A 300 g camera pod hangs from a drone by its yaw joint. Design the fixed piece between joint and dampers. Datum: the yaw axis and the turning link's face on which the rotor is seated (z 0), z up.

- Motor: a fixed flange, 29.3 mm across, rests at z 11.5 on M1.6 screws at 13 mm radius (60°, 180°, 300°). Below it turns a rotor 22.6 mm across, up to z 9.2.
- The turning link's rim, 31 mm across, ends at z 3.5. An M2 set screw at radius 13.2, angle 0°, must reach down into its groove.
- Dampers: 7 mm across, tops at z 17, M3 threads at x ±15, y ±21.
- Below the dampers the piece passes a 35.5 mm hole (z 4.5 to 6.1), in which it sways.

A hard landing is 19 g, so 56 N. Keep spray out of the rotor. Make it light; 200 a year.

I mill a ring and a four-eared plate as one piece of 6061, in two set-ups, so that motor seat and ears stay square.

The ring is 31.5 mm outside, which leaves 2 mm to sway in the hole. It starts at z 4, 0.5 mm above the turning rim, and its 23.2 mm bore leaves 0.3 mm round the rotor. These narrow gaps turn most spray away, but they do not seal: fine drops can pass the 0.5 mm gap and reach the rotor's rim. So the part as drawn misses this need. A band of 0.2 mm polyester film must be bonded round the ring and hang down to z 1, 0.25 mm clear of the turning rim. It covers the gap and still leaves 1.8 mm to sway in the hole. A spray test must then show that the rotor stays dry.

The flange sits in a 29.4 mm recess. Between the screws the ring is hollowed from above to save mass, down to a 1.2 mm floor that keeps the gap round the rotor narrow. The metal stays full at the three M1.6 threads and at the M2 limit screw.

The plate is 2 mm thick, 38 x 50 mm, and notched between the ears. In a landing each ear takes 14 N about 10 mm from the ring. On a section 9 mm wide that is roughly 23 MPa, far below 6061's yield.

CAD program (CadQuery, mm):

```python
"""Gimbal mount."""

from math import cos, radians, sin
import cadquery as cq

SIDES = (1, -1)
CLEAR = {1.6: 1.8, 2: 2.2, 2.5: 2.7, 3: 3.2}
LEAD_IN = 0.4


def both(*points):
    """Each point and its mirror image across the centre plane."""
    return [(side * p[0], *p[1:]) for p in points for side in SIDES]


def square(width, depth, centre=(0, 0)):
    return both((width / 2, centre[1] - depth / 2), (width / 2, centre[1] + depth / 2))


def polar(radius, angle):
    return radius * cos(radians(angle)), radius * sin(radians(angle))


DAMPER_H = 8
DAMPER_Z = 118.5
POD = (0, -143, 49)
RING_BORE = 23.2
FLANGE_D = 29.4
FLANGE_Z = 11.5
FLANGE_THREAD = 5.5
HOLLOW_R, HOLLOW_W, HOLLOW_FLOOR, HOLLOWS = 12.1, 4.2, 1.2, [(80, 160), (200, 280)]
FLANGE_SCREWS = [polar(13, a) for a in (60, 180, 300)]
LIMIT_AT = (13.2, 0)
YAW_FACE = 60.5
MOUNT_RING_D, MOUNT_LOW, EAR_T, EARS = 31.5, 4, 2, square(42, 30)
EAR_Z = DAMPER_Z + DAMPER_H - POD[2] - YAW_FACE


def level(z):
    return cq.Workplane("XY", origin=(0, 0, z))


def arc_slot(plane, radius, width, start, end):
    inner, outer, middle = radius - width / 2, radius + width / 2, (start + end) / 2
    return (
        plane.moveTo(*polar(outer, start))
        .threePointArc(polar(outer, middle), polar(outer, end))
        .tangentArcPoint(polar(inner, end), relative=False)
        .threePointArc(polar(inner, middle), polar(inner, start))
        .tangentArcPoint(polar(outer, start), relative=False)
        .close()
    )


def stator_seat(body, low, top):
    """Bore, hollows, flange seat and screw holes for a joint, in the link that carries its stator."""
    body = body.cut(level(low).circle(RING_BORE / 2).extrude(top - low))
    for angles in HOLLOWS:
        floor = low + HOLLOW_FLOOR
        body = body.cut(arc_slot(level(floor), HOLLOW_R, HOLLOW_W, *angles).extrude(top - floor))
    body = body.cut(level(FLANGE_Z).circle(FLANGE_D / 2).extrude(top - FLANGE_Z))
    body = (
        body.faces(">Z")
        .edges("%CIRCLE")
        .filter(lambda e: abs(e.radius() - FLANGE_D / 2) < 1e-3)
        .chamfer(LEAD_IN)
    )
    screws = level(FLANGE_Z - FLANGE_THREAD).pushPoints(FLANGE_SCREWS).circle(1.6 / 2).extrude(FLANGE_THREAD)
    limit = level(low).pushPoints([LIMIT_AT]).circle(2 / 2).extrude(FLANGE_Z - low)
    return body.cut(screws).cut(limit)


def make_gimbal_mount():
    (x, y), top = EARS[2], EAR_Z + EAR_T
    ears = level(EAR_Z).rect(2 * y + 8, 2 * x + 8).extrude(EAR_T).edges("|Z").fillet(4)
    for side in SIDES:
        near, far = MOUNT_RING_D / 2 + 0.75, 2 * x
        notch = (
            level(EAR_Z)
            .center(0, side * (near + far) / 2)
            .rect(2 * (y - 5), far - near)
            .extrude(EAR_T)
            .edges("|Z")
            .fillet(5.5)
        )
        ears = ears.cut(notch)
    ears = ears.cut(level(EAR_Z).pushPoints([p[::-1] for p in EARS]).circle(CLEAR[3] / 2).extrude(EAR_T))
    mount = level(MOUNT_LOW).circle(MOUNT_RING_D / 2).extrude(EAR_Z - MOUNT_LOW).union(ears)
    return stator_seat(mount, MOUNT_LOW, top)


result = make_gimbal_mount()
```
